A robot's hollow tool flange is turned by a 14-tooth pinion, module 1, profile shift +0.35, whose axis is 57 mm from the flange's; this is the mating gear, 300 a year. It fits over the flange's 50 mm tube and must clamp the inner ring of the flange bearing (70 mm bore, 75 mm outside) by three M5 screws that come up through the flange on a 60 mm circle. Above that ring's face the pinion's teeth run from 7 to 20 mm, screw heads outside 82 mm diameter reach 6 mm, and the greased room is 21 mm high and 106 mm across. Peak torque is 33 N m, and play at the flange must stay near 2 arcmin.

The axes fix 100 teeth, with a shift of −0.35 to match the pinion. The play decides the rest: 2 arcmin at a 50 mm radius is 0.03 mm, and a thin ring quenched after hobbing could warp by more. So I turn it from tempered 42CrMo4 and finish-hob it on its own bore, with no hardening afterwards. The teeth can bear that: 33 N m makes 660 N, about 130 MPa at the root over a 12 mm face.

Below the teeth is a hub 74 mm across and 7 mm high. Its face presses on the bearing's inner ring, and its height lifts the teeth 1 mm over the screw heads. The M5 threads start in the hub's face and run 10 mm deep, on into the toothed part. The tips reach 101.3 mm, over 2 mm clear of the room's wall.

The model, in FreeCAD:

```python
"""Flange gear. It turns about z; the hub's face, which presses on the bearing's inner ring, lies on z = -91, and the teeth are above it."""

import math
import FreeCAD as App
import Part
from FreeCAD import Vector

EDGE = 0.3  # chamfer of the turned corners

# M5 thread
M5 = 5
M5_PITCH = 0.8
M5_CORE = 4.2


def polar(r, degrees, z=0):
    return Vector(r * math.cos(math.radians(degrees)), r * math.sin(math.radians(degrees)), z)


def circle_of(pcd, count, start=0, z=0):
    return [polar(pcd / 2, start + 360 * k / count, z) for k in range(count)]


PRESSURE_ANGLE = 20
MODULE = 1
TEETH = 100
SHIFT = -0.35
BACKLASH = 0.015
TIP = MODULE * (TEETH + 2 + 2 * SHIFT)
ROOT = MODULE * (TEETH - 2.5 + 2 * SHIFT)


def half_tooth(r):
    """Half the tooth's angle at radius r, in degrees."""
    alpha, pitch_r = math.radians(PRESSURE_ANGLE), MODULE * TEETH / 2
    roll = math.acos(min(1, pitch_r * math.cos(alpha) / r))
    thickness = MODULE * (math.pi / 2 + 2 * SHIFT * math.tan(alpha)) - BACKLASH
    return math.degrees(thickness / 2 / pitch_r + math.tan(alpha) - alpha - math.tan(roll) + roll)


def gaps(z, height):
    """The tooth gaps, from z upwards; a tooth lies on x."""
    root, tip, step = ROOT / 2, TIP / 2 + 0.2, 360 / TEETH
    foot = max(root + 0.3 * MODULE, MODULE * TEETH / 2 * math.cos(math.radians(PRESSURE_ANGLE)))
    one, other = ([polar(r, way * (step / 2 - half_tooth(r)), z) for r in (foot, (foot + tip) / 2, tip)] for way in (-1, 1))
    low = step / 2 - half_tooth(foot) - math.degrees(0.15 * MODULE / root)
    outer = Part.makePolygon([one[2], Vector(tip + 1, 0, z), other[2]])
    inner = Part.makePolygon([other[0], polar(root, low, z), polar(root, -low, z), one[0]])
    edges = [Part.Arc(*one).toShape()] + outer.Edges + [Part.Arc(*other[::-1]).toShape()] + inner.Edges
    gap = Part.Face(Part.Wire(edges)).extrude(Vector(0, 0, height))
    return [gap.rotated(Vector(0, 0, 0), Vector(0, 0, 1), step * (k + 0.5)) for k in range(TEETH)]


TOP_SEAL = 50
GEAR_TOP = -72
SPIGOT_TOP = -91
J6_FACE = 12
GEAR_HUB = 74
GEAR_HOLES = circle_of(60, 3, 90, SPIGOT_TOP)
THREAD = 10

# (radius, z) corners of the turned blank
hub, tip, bore = GEAR_HUB / 2, TIP / 2, TOP_SEAL / 2
shoulder = GEAR_TOP - J6_FACE
corners = [
    (hub - EDGE, SPIGOT_TOP), (hub, SPIGOT_TOP + EDGE), (hub, shoulder),
    (tip - EDGE, shoulder), (tip, shoulder + EDGE), (tip, GEAR_TOP - EDGE), (tip - EDGE, GEAR_TOP),
    (bore + EDGE, GEAR_TOP), (bore, GEAR_TOP - EDGE), (bore, SPIGOT_TOP + EDGE), (bore + EDGE, SPIGOT_TOP),
]
profile = Part.Face(Part.makePolygon([Vector(r, 0, z) for r, z in corners + corners[:1]]))
# The seam of the turned faces lies in a tooth gap, so that no tip is split
profile.rotate(Vector(0, 0, 0), Vector(0, 0, 1), 180 / TEETH)
part = profile.revolve(Vector(0, 0, 0), Vector(0, 0, 1), 360)

part = part.cut(gaps(shoulder, J6_FACE))

# Blind threads, drilled three pitches deeper
for point in GEAR_HOLES:
    part = part.cut(Part.makeCylinder(M5 / 2, THREAD, point))
    part = part.cut(Part.makeCylinder(M5_CORE / 2, THREAD + 3 * M5_PITCH, point))

result = part
Part.show(result)
```
